The rear half of a pendulum's housing keeps dust out, holds the rear bearing and limits the swing. Positions are from the pivot, heights from the bulkhead.

- Rear bearing: knurled body 8 mm across, pressed in from the front; its flange, 9.5 mm across, seats at 13.5.
- Pendulum: 15 g, between 16.5 and 20.5. A hub and arm 7 mm wide carry a bob from 17 to 30 mm radius, 30 degrees to each side. It must stop about 47 degrees either way.
- Lid: inner face at 22.5, with two 2 mm holes 9 mm to either side of the pivot. Warp must not bring it nearer to the bearing.
- The lid's skirt, 66.6 mm bore, is centred 7.5 mm below the pivot and ends in a flange at 18.5. Three 2.2 mm screws pass both flanges from behind, 38.5 mm from that centre, at 30, 150 and 270 degrees.
- Behind, a plate lies at 6.5; further than 14 mm from the pivot, hooks reach 9.5.
- Yearly need: 3,000.

Everything here is set from one floor, so I mould it in acetal, which takes a pressed bearing without cracking and hardly swells in damp.

The floor's inner face is at 13.5 and 2 mm thick. A 12 mm boss behind it lengthens the bearing's seat to 4 mm, and the hole is 7.95 mm, 0.05 mm tight. The bore is 62 mm, centred 7.5 mm below the pivot, and leaves the bob about 1.8 mm at the ends of its swing.

Two pillars of 3.5 mm rise to 22.5 beside the pivot. The lid rests on them right where the bearings need their distance, so a warped rim can't close it. Pins of 1.85 mm on top enter the lid's holes. At full swing the arm passes the pillars by 0.9 mm.

Two ribs, 1.2 mm thick, stand with their faces 77 degrees from plumb. They meet the bob's straight edges 22 mm out from the pivot and beyond, where the force is small.

CAD program (FreeCAD, mm):

```python
"""Cup. Dust cover and rear plate, with two stop ribs. Two pillars beside the pivot pin the lid in line and bear it,
so that no warp can close the end play.
The origin lies on the bore's axis, 7.5 mm below the pivot; of PIVOT_Y and CUP_Y only the difference counts."""

from math import cos, radians, sin, tan
import FreeCAD as App
import Part
from FreeCAD import Vector

DRAFT = 1
WALL, RIB, ROOT = 2, 1.2, 0.5  # of the mouldings: wall, ribs and inside radii
PIVOT_Y = 42.5
CUP_Y, CUP_R, CUP_FLOOR, JOINT_Z, LID_Z = 35, 31, 13.5, 18.5, 22.5
OFFSET = PIVOT_Y - CUP_Y
LID_PLAY = 0.3
LID_BORE_R = CUP_R + WALL + LID_PLAY
LID_R = LID_BORE_R + WALL
PILLAR_X = 9
PILLAR_D = 3.5
PIN_D = 1.85
EARS, EAR_R, EAR_D, EAR_HOLE = (30, 150, 270), 38.5, 7, 2.6
WEIGHT_TOP = 20.5
BOB_HALF = 30
SWING, STOP_FROM = 47, 22
BEARING_D = 8
BEARING_BOSS_D = 12
GRIP, LEAD = 0.05, 0.2  # of the bearing in its seat, and chamfer on the pins' ends

ORIGIN, X_AXIS, Z_AXIS = Vector(0, 0, 0), Vector(1, 0, 0), Vector(0, 0, 1)


def polar(r, angle):
    return r * cos(radians(angle)), r * sin(radians(angle))


def lean(height, draft=DRAFT):
    """How far a drafted wall leans over that height."""
    return height * tan(radians(draft))


def roots(piece, z, d):
    """The circular edges of about that diameter at that height."""
    return [
        edge for edge in piece.Edges
        if isinstance(edge.Curve, Part.Circle)
        and abs(edge.Curve.Center.z - z) < 0.01
        and abs(2 * edge.Curve.Radius - d) < 0.5
    ]


EAR_SPOTS = [polar(EAR_R, angle) for angle in EARS]
PILLAR_SPOTS = [(-PILLAR_X, OFFSET), (PILLAR_X, OFFSET)]


def flange():
    """Flange of the cup, with three ears"""
    z = JOINT_Z - WALL
    a, b = Vector(CUP_R, -EAR_D / 2, z), Vector(EAR_R, -EAR_D / 2, z)
    c, d = Vector(EAR_R, EAR_D / 2, z), Vector(CUP_R, EAR_D / 2, z)
    outline = Part.Wire([
        Part.LineSegment(a, b).toShape(),
        Part.Arc(b, Vector(EAR_R + EAR_D / 2, 0, z), c).toShape(),
        Part.LineSegment(c, d).toShape(),
        Part.LineSegment(d, a).toShape(),
    ])
    ear = Part.Face(outline).extrude(Vector(0, 0, WALL))
    ears = [ear.rotated(ORIGIN, Z_AXIS, angle) for angle in EARS]

    # The disc's seam lies within the first ear
    disc = Part.makeCylinder(LID_R, WALL, Vector(0, 0, z)).rotated(ORIGIN, Z_AXIS, EARS[0])
    plate = disc.multiFuse(ears)
    for x, y in EAR_SPOTS:
        plate = plate.cut(Part.makeCylinder(EAR_HOLE / 2, WALL, Vector(x, y, z)))
    plate = plate.cut(Part.makeCylinder(CUP_R + WALL / 2, WALL, Vector(0, 0, z)))
    return plate.removeSplitter()


under, outer = CUP_FLOOR - WALL, CUP_R + WALL
profile = [
    (0, under), (outer, under), (outer + lean(JOINT_Z - WALL - under), JOINT_Z - WALL), (outer, JOINT_Z),
    (outer, LID_Z - ROOT), (outer - ROOT, LID_Z), (CUP_R + lean(LID_Z - CUP_FLOOR), LID_Z), (CUP_R, CUP_FLOOR),
    (0, CUP_FLOOR), (0, under),
]
cup = Part.Face(Part.makePolygon([Vector(x, 0, z) for x, z in profile])).revolve(ORIGIN, Z_AXIS, 360)
cup = cup.rotated(ORIGIN, Z_AXIS, 2)  # puts the seam behind a stop rib, so that it does not split the inside radius
cup = cup.makeFillet(1.5 * WALL, roots(cup, under, 2 * outer))
cup = cup.makeFillet(WALL / 2, roots(cup, CUP_FLOOR, 2 * CUP_R))

cup = cup.fuse(flange())
cup = cup.fuse(
    Part.makeCone(BEARING_BOSS_D / 2 - lean(WALL), BEARING_BOSS_D / 2, WALL, Vector(0, OFFSET, under - WALL))
)
cup = cup.makeFillet(ROOT, roots(cup, under, BEARING_BOSS_D))
cup = cup.makeFillet(ROOT, roots(cup, JOINT_Z - WALL, 2 * outer))
cup = cup.cut(Part.makeCylinder((BEARING_D - GRIP) / 2, LID_Z, Vector(0, OFFSET, 0)))

rib_height = WEIGHT_TOP - CUP_FLOOR
rib_lean = lean(rib_height, DRAFT / 2)
for side in (-1, 1):
    rib = Part.makeWedge(
        STOP_FROM, 0, -RIB / 2, -RIB / 2 + rib_lean, STOP_FROM + rib_lean,
        outer, rib_height, RIB / 2, RIB / 2 - rib_lean, outer - rib_lean,
    )
    rib = rib.rotated(ORIGIN, X_AXIS, 90)  # a wedge narrows along y; stand it up
    rib = rib.translated(Vector(0, side * RIB / 2, 0))
    rib = rib.rotated(ORIGIN, Z_AXIS, side * (SWING + BOB_HALF) - 90)
    cup = cup.fuse(rib.translated(Vector(0, OFFSET, CUP_FLOOR)))

pillar_height = LID_Z - CUP_FLOOR
pillar_top_r = PILLAR_D / 2 - lean(pillar_height, DRAFT / 2)
for x, y in PILLAR_SPOTS:
    cup = cup.fuse(Part.makeCone(PILLAR_D / 2, pillar_top_r, pillar_height, Vector(x, y, CUP_FLOOR)))
cup = cup.makeFillet(ROOT, roots(cup, CUP_FLOOR, PILLAR_D))
for x, y in PILLAR_SPOTS:
    cup = cup.fuse(Part.makeCylinder(PIN_D / 2, WALL, Vector(x, y, LID_Z)))
cup = cup.makeChamfer(LEAD, roots(cup, LID_Z + WALL, PIN_D))

result = cup
Part.show(result)
```
